In a torch lifter, a ball nut must carry a vertical slide bar up and down over 200 mm. Design the link between them. It also has to trip the end-of-stroke switches and strike the upper end stop.

Take the ball screw's axis as datum. The slide bar's flat rear face is 39 mm ahead, the bar being 50 mm wide with two counterbored holes 22 mm apart. The nut's body is 28 mm across and points up; its flange, below, is 48 mm across and has four 5.5 mm holes on a 38 mm circle. Two inductive switches, range 4 mm on steel, face forward 26 mm behind the axis, centred 18 mm to the left. The stop is a 16 mm bar on the centreline, reaching to 16 mm behind the axis.

Peak force is 700 N. Screw and bar may be a few tenths out of line. 80 a year.

An inductive switch sees steel at its full range and aluminium at well under half, so the bracket is S235, blackened and not painted. It is a sawn block, 44 × 64 × 30 mm. Its rear face ends 25 mm behind the axis, which leaves a 1 mm gap to the switches and overlaps the stop by 9 mm.

The nut passes through a 28.6 mm bore. That 0.6 mm of play lets it find the screw's own line before its four M5 screws are tightened from below; a close bore would force the screw to bend.

Two M6 threads in the front face, 22 mm apart, take the screws through the slide bar. The 30 mm height gives the joint its footing: 700 N at 39 mm is 27 N m, or about 1.8 kN over both screws from the middle to the edge. The 44 mm width leaves 7.7 mm of wall beside the bore.

The part in FreeCAD (millimetres):

```python
"""Nut bracket."""

import math
import FreeCAD as App
import Part
from FreeCAD import Vector


def both(half, middle=0):
    return (middle - half, middle + half)


def grid(us, vs):
    return [(u, v) for u in us for v in vs]


def ring(diameter, count, start=45, centre=(0, 0)):
    angles = [math.radians(start + 360 * k / count) for k in range(count)]
    return [(centre[0] + diameter / 2 * math.cos(a), centre[1] + diameter / 2 * math.sin(a)) for a in angles]


def size(span):
    return span[1] - span[0]


PITCH = {3: 0.5, 4: 0.7, 5: 0.8, 6: 1, 8: 1.25, 10: 1.5, 12: 1.75, 16: 2, 20: 2.5}
BLOCK_H = 40
CARRIAGE_Y = (-56, -BLOCK_H)
LIFTER_T = 12
LIFTER_BACK = (CARRIAGE_Y[0] - LIFTER_T, CARRIAGE_Y[0])
RAM_Y = -165
RAM = (50, 36)
RAM_SCREW_X = both(11)
SCREW_Y = -108
NUT_D = 28
NUT_HOLES = ring(38, 4)
BRACKET_W, BRACKET_Z = 44, (1075, 1105)
LIMIT = (18, 30, 14)
LIMIT_GAP = 1


def block(xs, ys, zs):
    return Part.makeBox(size(xs), size(ys), size(zs), Vector(xs[0], ys[0], zs[0]))


def tapped(way, depth, d, points):
    """Blind threads, drilled three pitches deeper."""
    core, drilled = (d - PITCH[d]) / 2, depth + 3 * PITCH[d]
    tools = []
    for p in points:
        thread = Part.makeCylinder(d / 2, depth, p, way)
        drill = Part.makeCylinder(core, drilled - depth, p + way * depth, way)
        tip = Part.makeCone(core, 0, 0.6 * core, p + way * drilled, way)
        tools.append(thread.fuse([drill, tip]))
    return tools


front, back, height = RAM_Y + RAM[1] / 2 - SCREW_Y, LIFTER_BACK[0] - LIMIT[2] - LIMIT_GAP - SCREW_Y, size(BRACKET_Z)
part = block(both(BRACKET_W / 2), (front, back), (0, height))
part = part.cut(Part.makeCylinder((NUT_D + 0.6) / 2, height))  # the nut finds the screw's line before it is tightened
part = part.cut(tapped(Vector(0, 0, 1), 12, 5, [Vector(x, y, 0) for x, y in NUT_HOLES]))
part = part.cut(tapped(Vector(0, 1, 0), 13, 6, [Vector(x, front, z) for x, z in grid(RAM_SCREW_X, [height / 2])]))

result = part.removeSplitter()
Part.show(result)
```
